Forearm rods of a delta robot end in sockets that sit on 20 mm balls. Design the socket end. Datum: the ball's centre, with the rod running away from it.
- Liner: a slit plastic ring, 23.06 outside, from 2.5 inboard to 7 outboard of the centre. It must be squeezed shut and held.
- Carbon tube, 14 × 11: begins 58 along the rod, its axis 2 outboard.
- A 3 mm cross pin, 50 along and in line with the ball's centre, holds a spring fork 16 wide inside.
- The socket tilts 45° on its ball, past a stud with a 14 mm collar that begins 14 from the ball's centre.
- 1.2 kN push or pull; washed daily; every gram moves at 13 g.
- 2400 a year.

Every gram counts here, so the end is 7075, turned about the tube's axis and then milled flat at the head.

The head is a 28 mm sphere cut to 11.5 thick. A 23.00 bore presses the liner shut by 0.06, and a 2 mm shoulder stops it. The back stays open through a 15 hole, so wash water can leave.

Behind the head the neck narrows to 9, which keeps it clear of the stud at full tilt. It sees 1190/64 = 19 MPa, plus 33 from the 2 mm offset; the thin ring round the liner needs a test.

The shank grows to the tube's 14, which fits inside the fork. The pin hole is drilled 2 off its axis, in line with the ball, so the spring keeps its length as the rods swing. A 10.9 spigot, 28 long, is bonded into the tube. Its 960 mm² see 1.2 MPa, and a 7 mm bore lightens it.

CAD program (FreeCAD, mm):

```python
"""Rod end. Z is the tube's axis and +Y points outboard; the ball's centre lies at y = -2."""

import math
import FreeCAD as App
import Part
from FreeCAD import Vector

FOREARM = 900
BOND = 0.1


def ball_on_neck(ball, neck, blend):
    """The outline of a ball about the origin that is blended into its neck."""
    rise, share = math.sqrt((ball / 2 + blend) ** 2 - (neck / 2 + blend) ** 2), ball / (ball + 2 * blend)
    centre = Vector(neck / 2 + blend, 0, rise)
    start = centre * share
    end = Vector(neck / 2, 0, rise)
    middle = centre + ((start - centre) + (end - centre)).normalize() * blend
    return [
        Part.Arc(Vector(0, 0, -ball / 2), Vector(ball / 2, 0, 0), start).toShape(),
        Part.Arc(start, middle, end).toShape(),
    ], end


TUBE, TUBE_BORE, TUBE_OFFSET, TUBE_FROM, TUBE_SPIGOT = 14, 11, 2, 58, 28
SOCKET_SPHERE, SOCKET_NECK, SOCKET_MOUTH, SOCKET_BACK, SOCKET_HOLE, SOCKET_FLATS_TO = 14, 9, -2.5, 9, 15, 15
SOCKET_BLEND, SOCKET_SHANK, SOCKET_LEAD = 2, 25, 0.4
LINER_DIAMETER = 23
LINER_BACK = 7
SPIGOT_RADIUS = (TUBE_BORE - BOND) / 2
SPIGOT_CHAMFER = 0.5
SPRINGS_AT = (50, FOREARM - 50)
FORK_PIN = 3


def half_section():
    """Half the section of a turned piece, in the XZ plane."""
    ball, neck = ball_on_neck(2 * SOCKET_SPHERE, SOCKET_NECK, SOCKET_BLEND)
    top = TUBE_FROM + TUBE_SPIGOT
    points = [
        neck,
        Vector(SOCKET_NECK / 2, 0, 16),
        Vector(TUBE / 2, 0, SOCKET_SHANK),
        Vector(TUBE / 2, 0, TUBE_FROM),
        Vector(SPIGOT_RADIUS, 0, TUBE_FROM),
        Vector(SPIGOT_RADIUS, 0, top - SPIGOT_CHAMFER),
        Vector(SPIGOT_RADIUS - SPIGOT_CHAMFER, 0, top),
        Vector(3.5, 0, top),
        Vector(3.5, 0, TUBE_FROM + 1.3),
        Vector(0, 0, TUBE_FROM),
        Vector(0, 0, -SOCKET_SPHERE),
    ]
    return Part.Face(Part.Wire(ball + Part.makePolygon(points).Edges))


OUTBOARD = Vector(0, 1, 0)
SOCKET_PLANE = -TUBE_OFFSET  # through the ball's centre, facing outboard
mouth = Vector(0, SOCKET_PLANE + SOCKET_MOUTH, 0)
liner_back = Vector(0, SOCKET_PLANE + LINER_BACK, 0)

end = half_section().revolve(Vector(0, 0, 0), Vector(0, 0, 1), 360)
for y in (SOCKET_MOUTH - TUBE_OFFSET - 10, SOCKET_BACK - TUBE_OFFSET):
    end = end.cut(Part.makeBox(30, 10, 30, Vector(-15, y, SOCKET_FLATS_TO - 30)))
end = end.cut(Part.makeCylinder(LINER_DIAMETER / 2, LINER_BACK - SOCKET_MOUTH, mouth, OUTBOARD))
end = end.cut(Part.makeCone(LINER_DIAMETER / 2 + SOCKET_LEAD, LINER_DIAMETER / 2, SOCKET_LEAD, mouth, OUTBOARD))
end = end.cut(Part.makeCylinder(SOCKET_HOLE / 2, SOCKET_BACK - LINER_BACK, liner_back, OUTBOARD))
end = end.cut(Part.makeCylinder(FORK_PIN / 2, TUBE, Vector(-TUBE / 2, -TUBE_OFFSET, SPRINGS_AT[0]), Vector(1, 0, 0)))

result = end.removeSplitter()
Part.show(result)
```
